This housing holds a micro servo's motor, angle sensor and gear axes in line. Sizes in mm; X from mid-case, Z from the base.

- Base cover, Z 5.3: 22.8 x 12, with rebates 0.6 wide, 0.8 deep: two 9.1 long at X -3.5, Y ±5.24, one 5.1 long at X 10.64.
- Gear cover, Z 16: opening 20.8 x 10 between 2.6 bosses.
- 1 mm screws: X ±10.1, Y ±4.7.
- Motor, X 6.09: 10 across, 8 over flats, face at Z 15.8, nose 4 x 0.8.
- Sensor, X -5.55: 8.5 across, reaching X -1.05, top at Z 15.1, 1.4 shaft; barbs at Y ±4 hook inward 1 above that.
- Gear pin, X 0.47: 1.2 across, foot at Z 14.4. A 9.8 wheel starts at Z 16.8.
- Second gear: rests round the sensor's shaft at Z 17.85.
- Lead: 3 x 1, out at -X, Z 5.3.

Gears push the pin with 40 N at Z 23.3; its tip is steadied at Z 25.4. Make 500,000 yearly; walls under 1 mm need free-flowing resin.

Everything hangs on one deck, so I mould the deck and walls together in PA6-GF30, cored from above and below. The deck is 0.9 mm thick over the sensor, which leaves its barbs 0.1 mm.

The motor's pocket has 0.15 mm of play all round at its mouth, which the draft narrows to 0.06 at the deck. It leaves 0.85 mm of side wall, 0.7 at the lead-in. Between pocket and screw holes only about 0.4 mm would remain, so slots join them there.

A boss under the deck makes the pin's seat 2.4 mm deep. Three flats in its hole, set for a circle 0.015 mm smaller than the pin, grip it.

The sensor shaft's hub is 3.2 mm across. As a full ring it would reach X -3.95, but the 9.8 mm wheel reaches X -4.43. Above the deck I therefore cut it open on that side. What remains backs the shaft where the gears push it.

Three lips enter the base cover, and a ribbed notch pinches the lead.

CAD program (build123d, mm):

```python
"""Middle case."""

import math
from collections import namedtuple
from build123d import *

LENGTH, WIDTH, CORNER_R = 22.8, 12, 0.8
LOW_SEAM = 5.3
TOP_SEAM = 16
DRAFT = 0.5
BREAK = 0.15
STUB_W, STUB_H, STUB_L = 2, 0.7, 0.2
Stage = namedtuple("Stage", "module pinion wheel centres shift pinion_d wheel_d")
STAGES = [
    Stage(0.2, 8, 48, 5.6, 0.65, 2.19, 9.8),
    Stage(0.2, 11, 49, 6, 0.6, 2.8, 9.98),
    Stage(0.25, 12, 36, 6, 0.45, 3.62, 9.28),
    Stage(0.35, 8, 26, 6, 0.3, 3.71, 9.62),
]
CENTRE_PLAY = 0.02
OUTPUT_X = -5.55
PIN_X = OUTPUT_X + STAGES[3].centres + CENTRE_PLAY
MOTOR_X = PIN_X + STAGES[0].centres + CENTRE_PLAY
PIN_PLAY = 0.03
SEAT_PLAY = 0.02
PASSING, LEAD_IN, LEAD_IN_SIDE, ROOT_R = 0.2, 0.3, 0.15, 0.25  # a lead-in is at 45 degrees, or less wide on a thin wall
LEAD_IN_ANGLE = math.degrees(math.atan(LEAD_IN_SIDE / LEAD_IN))
WALL, FLOOR, THIN_WALL, FIT = 1, 0.9, 0.8, 0.04
ROOM_L, ROOM_W = LENGTH - 2 * WALL, WIDTH - 2 * WALL
SPIGOT_H, RIM_W, RIM_GAP, TRAY_END = 0.6, 0.8, 3, -1
DECK = TOP_SEAM + SPIGOT_H
BAY_CEILING, BAY_END, MOTOR_FACE = TOP_SEAM - FLOOR, 1.6, DECK - THIN_WALL
POCKET_PLAY = 0.3
POCKET_WALL = 0.85
BRIDGE_W = 1
LIP_T = 0.48
LIP_H = 0.6
LIP_X = -3.5
LIP_L = 9
END_LIP_L = 5
BOSS_D = 2.6
LOW_BOSS_D = 2.9
HUB_D = 3.2
HUB_REACH = 0.3
PIN_D = 1.2
PIN_FOOT = 14.4
PIN_BOSS_D = 2.6
PIN_GRIP = 0.015
PINCH, PINCH_L = 0.25, 0.4
SCREW_INSET = 1.3
CLEAR_D = 1.15
SCREWS = [(i * (LENGTH / 2 - SCREW_INSET), j * (WIDTH / 2 - SCREW_INSET)) for i in (-1, 1) for j in (-1, 1)]
WHEEL_1_B = 0.8
WHEEL_GAP = 0.25
GEAR_1_Z = DECK + PASSING
GEAR_2_Z = GEAR_1_Z + WHEEL_1_B + WHEEL_GAP
MOTOR_D = 10
MOTOR_FLATS = 8
NOSE_D = 4
POT_D = 8.5
SPINDLE_D = 1.4
BARB_W = 1.6
BARB_T = 0.5
BARB_HOOK = 0.35
WIRE_D = 1
ON_BASE = (Align.CENTER, Align.CENTER, Align.MIN)


def up(z):
    """Sketch plane at height z that extrudes upward."""
    return Plane.XY.offset(z)


def down(z):
    """Sketch plane at height z that extrudes downward."""
    return Plane((0, 0, z), x_dir=(1, 0, 0), z_dir=(0, 0, -1))


def edges_at(part, z):
    return part.edges().filter_by(lambda e: abs(e.bounding_box().min.Z - z) < 1e-3 and abs(e.bounding_box().max.Z - z) < 1e-3)


def rim_at(part, z, d):
    """The circular edges of about diameter d at height z."""
    return edges_at(part, z).filter_by(GeomType.CIRCLE).filter_by(lambda e: abs(2 * e.radius - d) < 0.03)


def drafted(outline, z0, z1, angle=DRAFT, end_r=0.0):
    """A prism of the outline from z0 to z1, whose walls lean inward toward z1, where its edges may be rounded."""
    plane = up(z0) if z1 > z0 else down(z0)
    with BuildPart() as prism:
        with BuildSketch(plane):
            add(outline)
        extrude(amount=abs(z1 - z0))
        if angle:
            draft(prism.faces().filter_by(lambda f: abs(f.normal_at().Z) < 1e-3), plane, angle)
        if end_r:
            fillet(edges_at(prism, z1), end_r)
    return prism.part


def room_outline(boss_d, shrink=0.0):
    """The case's inside, between the four screw bosses."""
    with BuildSketch() as sketch:
        Rectangle(ROOM_L - 2 * shrink, ROOM_W - 2 * shrink)
        with Locations(SCREWS):
            Circle(boss_d / 2 + shrink, mode=Mode.SUBTRACT)
        fillet(sketch.vertices(), 0.3)
    return sketch.sketch


def motor_outline(grow=0.0):
    """The motor can's section about the origin, larger all round by grow."""
    with BuildSketch() as sketch:
        Circle(MOTOR_D / 2 + grow)
        Rectangle(MOTOR_FLATS + 2 * grow, 2 * MOTOR_D, mode=Mode.INTERSECT)
    return sketch.sketch


def motor_pocket(wall=0.0):
    """The mouth of the motor's pocket, or the outside of its wall."""
    with BuildSketch() as sketch:
        with Locations((MOTOR_X, 0)):
            add(motor_outline(POCKET_PLAY / 2 + wall))
    return sketch.sketch


def lips(grow=0.0):
    """The three lips by which the middle case enters the bottom cover; grown, their rebates."""
    with BuildSketch() as sketch:
        with Locations([(LIP_X, j * (ROOM_W + LIP_T) / 2) for j in (-1, 1)]):
            Rectangle(LIP_L + 2 * grow, LIP_T + 2 * grow)
        with Locations(((ROOM_L + LIP_T) / 2, 0)):
            Rectangle(LIP_T + 2 * grow, END_LIP_L + 2 * grow)
    return sketch.sketch


def screw_hole(mouth, end):
    """A case screw's clearance hole, which narrows from its mouth to its end."""
    depth = abs(end - mouth)
    with BuildPart(up(mouth) if end > mouth else down(mouth)) as hole:
        Cone(CLEAR_D / 2 + depth * math.tan(math.radians(DRAFT)), CLEAR_D / 2, depth, align=ON_BASE)
    return hole.part


def bridges(mouth, end):
    """Two slots that open the motor's pocket into the screw holes beside it, where the wall would be too thin to mould."""
    with BuildSketch() as slots:
        for x, y in SCREWS[2:]:
            with Locations(Pos(x, y) * Rot(0, 0, math.degrees(math.atan2(y, x - MOTOR_X)))):
                Rectangle(2 * CLEAR_D, BRIDGE_W, align=(Align.MAX, Align.CENTER))
    return [drafted(slot, mouth, end) for slot in slots.faces()]


def lead_way():
    """The opening that pinches the flat lead, half in the middle case and half in the bottom cover."""
    with BuildPart() as way:
        with BuildSketch(Plane.YZ.offset(-LENGTH / 2 - 0.5)):
            with Locations((0, LOW_SEAM)):
                SlotOverall(3 * WIRE_D + 0.1, WIRE_D)
        extrude(amount=WALL + 0.6)
        # A rib on each half bites into the insulation
        with Locations([((WALL - LENGTH) / 2, 0, LOW_SEAM + k * (WIRE_D - PINCH / 2)) for k in (-1, 1)]):
            Box(PINCH_L, WIDTH, WIRE_D, mode=Mode.SUBTRACT)
    return way.part


def middle_case_skin():
    with BuildPart() as skin:
        with BuildSketch(up(LOW_SEAM)):
            RectangleRounded(LENGTH, WIDTH, CORNER_R)
        extrude(amount=TOP_SEAM - LOW_SEAM, taper=DRAFT)
        fillet(edges_at(skin, TOP_SEAM), BREAK)
        # The stub of the gate stands on the end wall
        with Locations((LENGTH / 2, 0, LOW_SEAM)):
            Box(2 * STUB_L, STUB_W, STUB_H, align=ON_BASE)
    return skin.part


def middle_case_hollow():
    """The bay for the potentiometer and the motor's pocket, both open toward the bottom cover."""
    with BuildSketch() as bay:
        add(room_outline(LOW_BOSS_D))
        with Locations((BAY_END, 0)):
            Rectangle(LENGTH, WIDTH, align=(Align.MIN, Align.CENTER), mode=Mode.SUBTRACT)
        add(motor_pocket(POCKET_WALL), mode=Mode.SUBTRACT)
        fillet(bay.vertices().group_by(Axis.X)[-1], 0.35)
        fillet(bay.vertices().filter_by(lambda v: abs(v.X - (MOTOR_X - MOTOR_FLATS / 2 - POCKET_PLAY / 2 - POCKET_WALL)) < 1e-3), 1)

    with BuildPart() as hollow:
        add(drafted(bay.sketch, LOW_SEAM, BAY_CEILING, end_r=ROOT_R))
        with BuildSketch(down(BAY_CEILING)):
            with Locations((PIN_X, 0)):
                Circle(PIN_BOSS_D / 2)
        extrude(amount=BAY_CEILING - PIN_FOOT + FLOOR, taper=DRAFT, mode=Mode.SUBTRACT)
        add(drafted(motor_pocket(), LOW_SEAM, MOTOR_FACE, end_r=ROOT_R))
        add(drafted(motor_pocket(LEAD_IN_SIDE), LOW_SEAM, LOW_SEAM + 2 * LEAD_IN, LEAD_IN_ANGLE))
        add(bridges(LOW_SEAM, BAY_CEILING))
    return hollow.part


with BuildPart() as case:
    add(middle_case_skin())
    # The gear deck is the spigot for the top cover; over the bay it is sunk to a rim
    add(drafted(room_outline(BOSS_D, FIT), TOP_SEAM, DECK - LEAD_IN, 0))
    add(drafted(room_outline(BOSS_D, FIT), DECK - LEAD_IN, DECK, LEAD_IN_ANGLE))
    with BuildSketch(up(TOP_SEAM)):
        add(room_outline(BOSS_D, FIT + RIM_W))
        with Locations((TRAY_END, 0)):
            Rectangle(LENGTH, WIDTH, align=(Align.MIN, Align.CENTER), mode=Mode.SUBTRACT)
        with Locations((OUTPUT_X, 0)):
            Rectangle(RIM_GAP, WIDTH)
    extrude(amount=SPIGOT_H, mode=Mode.SUBTRACT)
    add(middle_case_hollow(), mode=Mode.SUBTRACT)
    add(lead_way(), mode=Mode.SUBTRACT)
    with BuildSketch(down(LOW_SEAM)):
        add(lips())
    extrude(amount=LIP_H)
    # The lips lead in by their outer sides and their ends
    tips = edges_at(case, LOW_SEAM - LIP_H).filter_by(lambda e: abs(e.center().Y) > ROOM_W / 2 + 0.1 or e.center().X > ROOM_L / 2 + 0.1)
    for tip in case.faces().filter_by(Plane.XY).group_by(Axis.Z)[0]:
        chamfer([e for e in tip.edges() if e in tips], LEAD_IN_SIDE, LEAD_IN, reference=tip)
    # Seat of the gear pin, which three flats in its hole grip
    with Locations((PIN_X, 0, DECK)):
        Cylinder(PIN_BOSS_D / 2, GEAR_1_Z - DECK, align=ON_BASE)
    with BuildSketch(up(PIN_FOOT)):
        with Locations((PIN_X, 0)):
            Circle((PIN_D + FIT) / 2)
            RegularPolygon((PIN_D - PIN_GRIP) / 2, 3, major_radius=False, rotation=180, mode=Mode.INTERSECT)
    extrude(amount=GEAR_1_Z - PIN_FOOT, mode=Mode.SUBTRACT)
    with Locations((PIN_X, 0, GEAR_1_Z - LEAD_IN)):
        Cone(PIN_D / 2 - FIT, PIN_D / 2 - FIT + LEAD_IN, LEAD_IN, align=ON_BASE, mode=Mode.SUBTRACT)
    # The hub is the spindle's bearing and gear 2's thrust face. It is a full ring up to the deck; above, it is open
    # toward gear 1, and backs the spindle on the side to which the meshes push it
    with Locations((OUTPUT_X, 0, TOP_SEAM)):
        Cylinder(HUB_D / 2, GEAR_2_Z - TOP_SEAM, align=ON_BASE)
    with Locations((OUTPUT_X + HUB_REACH, 0, DECK)):
        Box(HUB_D / 2, HUB_D, GEAR_2_Z - DECK, align=(Align.MIN, Align.CENTER, Align.MIN), mode=Mode.SUBTRACT)
    with Locations((OUTPUT_X, 0, BAY_CEILING)):
        Cylinder((SPINDLE_D + PIN_PLAY) / 2, GEAR_2_Z - BAY_CEILING, align=ON_BASE, mode=Mode.SUBTRACT)
    chamfer(rim_at(case, BAY_CEILING, SPINDLE_D + PIN_PLAY), LEAD_IN)
    # Windows for the potentiometer's barbs, the motor nose's seat and the screws' holes
    with Locations([(OUTPUT_X, j * (POT_D / 2 - 0.05), BAY_CEILING) for j in (-1, 1)]):
        Box(BARB_W + 0.1, BARB_T + BARB_HOOK + 0.15, FLOOR, align=ON_BASE, mode=Mode.SUBTRACT)
    with Locations((MOTOR_X, 0, MOTOR_FACE)):
        Cylinder((NOSE_D + SEAT_PLAY) / 2, THIN_WALL, align=ON_BASE, mode=Mode.SUBTRACT)
    with Locations(SCREWS):
        add(screw_hole(LOW_SEAM, TOP_SEAM), mode=Mode.SUBTRACT)
    chamfer(rim_at(case, MOTOR_FACE, NOSE_D + SEAT_PLAY), LEAD_IN)

result = case.part
```
